This part doses disinfectant into the hot exhaust pipe of a fog burner. Distances count from the outer face of a block welded to that pipe.

- Block: 8 mm thick, threaded M6. Behind it is the pipe's 1.5 mm wall with a 4 mm hole. Liquid must be released inside the gas stream, not on the wall.
- Flow: about 10 litres an hour of watery solution at 0.26 bar.
- Supply: a G1/8 union with 7 mm of thread, screwed in from outside.
- Shields round the pipe have 20 mm holes; the outermost surface is 17 mm out. The hot pipe moves the nozzle 6 mm along, 3 mm each way from the holes' middle.
- It must come out for cleaning with a spanner, with the shields in place.
- Corrosive solution; 240 a year.

An 0.8 mm hole sets the dose: 0.75 × 0.50 mm² × 7.2 m/s is 2.7 ml/s, or 9.8 litres an hour. A hole that fine should be short, so a 3 mm bore comes from the supply end and a 2 mm mouth from the tip, leaving about 4.5 mm to drill at 0.8 mm.

The 3.8 mm tip reaches 12 mm in, past block and wall, and ends 2.5 mm inside the gas. Behind it is the M6 thread with a relief groove at the shoulder.

A neck of 9 mm diameter passes the shields. With 6 mm of travel it sweeps 15 mm of the 20 mm hole. It is 20 mm long, so the 14 mm hexagon stays outside, where a spanner reaches it. The hexagon also leaves 2 mm of wall round the G1/8 thread.

Stainless 316 resists the solution. But the block is 316 too, and such threads gall and seize in the heat, so that a dry nozzle may not come out for cleaning. So its M6 thread gets nickel anti-seize paste at every fitting, after each cleaning too. The paste goes on the thread alone, clear of the tip's mouth, so that it can't block the 0.8 mm hole. Starting from hexagon bar, turning leaves the spanner flats ready made.

The part in FreeCAD (millimetres):

```python
"""Metering nozzle."""

import math
import FreeCAD as App
import Part
from FreeCAD import Vector

G18_D, G18_PITCH = 9.728, 0.907  # pipe thread G1/8
NOZZLE_NECK = 20
NOZZLE_HEX = 14
NOZZLE_HEAD = 12
ORIFICE = 0.8  # 10 to 12 litres an hour, which takes 8 of a burner's 10 kW
INJECT_BLOCK = (8, 20, 18)


def half_section(*corners):
    """Half the section of a round piece about Z, through (r, z) or (r, z, chamfer)."""
    points = []
    for before, here, after in zip(corners[-1:] + corners[:-1], corners, corners[1:] + corners[:1]):
        p = Vector(here[0], 0, here[1])
        if len(here) > 2:
            points += [p + (Vector(q[0], 0, q[1]) - p).normalize() * here[2] for q in (before, after)]
        else:
            points.append(p)
    return Part.Face(Part.makePolygon(points + points[:1]))


def revolved(section):
    return section.revolve(Vector(0, 0, 0), Vector(0, 0, 1), 360)


def drilled(d, depth):
    """A hole that goes down from z = 0, with the drill's point."""
    return revolved(half_section((0, 0), (d / 2, 0), (d / 2, -depth), (0, -depth - 0.3 * d)))


def tapped(d, depth, pitch):
    """A blind tapped hole, down from z = 0: the thread, its run-out and the drill's point."""
    core, floor = round(d - pitch, 1) / 2, depth + 3 * pitch
    return revolved(half_section((0, 0), (d / 2, 0), (d / 2, -depth), (core, -depth), (core, -floor), (0, -floor - 0.6 * core)))


NOZZLE_TIP, NOZZLE_MOUTH, NOZZLE_RELIEF = INJECT_BLOCK[0] + 4, (2, 7), (4.6, 2)  # diameter and length of the last two


def make_metering_nozzle():
    top, thread, relief_r, relief = NOZZLE_NECK + NOZZLE_HEAD, INJECT_BLOCK[0] - 1, NOZZLE_RELIEF[0] / 2, NOZZLE_RELIEF[1]
    nozzle = revolved(half_section((0, -NOZZLE_TIP), (1.9, -NOZZLE_TIP, 0.3), (1.9, -thread), (3, -thread, 0.6), (3, -relief), (relief_r, -relief), (relief_r, 0), (4.5, 0), (4.5, NOZZLE_NECK), (0, NOZZLE_NECK)))  # M6, with nickel anti-seize paste at every fitting

    corner_r = NOZZLE_HEX / 2 / math.cos(math.radians(30))
    corners = [
        Vector(corner_r * math.cos(math.radians(60 * i)), corner_r * math.sin(math.radians(60 * i)), NOZZLE_NECK)
        for i in range(6)
    ]
    head = Part.Face(Part.makePolygon(corners + corners[:1])).extrude(Vector(0, 0, NOZZLE_HEAD))
    nozzle = nozzle.fuse(head).removeSplitter()

    nozzle = nozzle.cut(tapped(G18_D, 8, G18_PITCH).translated(Vector(0, 0, top)))
    nozzle = nozzle.cut(drilled(3, top - 1).translated(Vector(0, 0, top)))
    mouth = drilled(*NOZZLE_MOUTH).rotated(Vector(0, 0, 0), Vector(1, 0, 0), 180)
    nozzle = nozzle.cut(mouth.translated(Vector(0, 0, -NOZZLE_TIP)))
    nozzle = nozzle.cut(Part.makeCylinder(ORIFICE / 2, 2 * NOZZLE_TIP, Vector(0, 0, -NOZZLE_TIP)))
    return nozzle.removeSplitter()


result = make_metering_nozzle()
Part.show(result)
```
